- Seals a flat steel panel to the rear opening of a robot's base against dust and splashes, IP54.
- Opening: 58 × 97 mm, corner radius 4 mm.
- Round it runs a rebate, 3 mm wide and 0.7 mm deep, with outer corners of 7 mm. The panel seats on metal outside the rebate, so the closed gap is 0.7 mm everywhere.
- The screws are all outside the rebate.
- The panel is taken off now and then to change a battery; the seal must recover.
- Indoors, room temperature.
- 1,200 a year.

The closed gap is fixed at 0.7 mm by metal, so thickness is the real choice. Foam of 1 mm is squeezed by 30 %: enough to follow a milled floor and a flat sheet, while the screws still pull the panel home on metal. Solid rubber of that thickness would need far more force from them.

The ring is cut in one piece on a steel-rule die, without joints at the corners. Its inside matches the opening, 58 × 97 mm. Its outside is 63.6 × 102.6 mm, 0.2 mm short of the rebate all round, so it drops in without buckling. That leaves a band 2.8 mm wide. It needs no holes.

The model, in CadQuery:

```python
"""Panel gasket."""

import cadquery as cq

GASKET = 1
GASKET_PLAY = 0.2
WINDOW_W = 58
WINDOW_Z = (13, 110)
REBATE_W = 3  # round the opening, for this gasket


def window_plan(more=0.0):
    return (
        cq.Sketch()
        .rect(WINDOW_W + 2 * more, WINDOW_Z[1] - WINDOW_Z[0] + 2 * more)
        .vertices()
        .fillet(4 + more)
        .reset()
    )


plane = cq.Workplane("XY", origin=(0, sum(WINDOW_Z) / 2, 0))
opening = plane.placeSketch(window_plan()).extrude(GASKET, combine=False)
gasket = (
    plane.placeSketch(window_plan(REBATE_W - GASKET_PLAY))
    .extrude(GASKET, combine=False)
    .cut(opening)
)

result = gasket
```
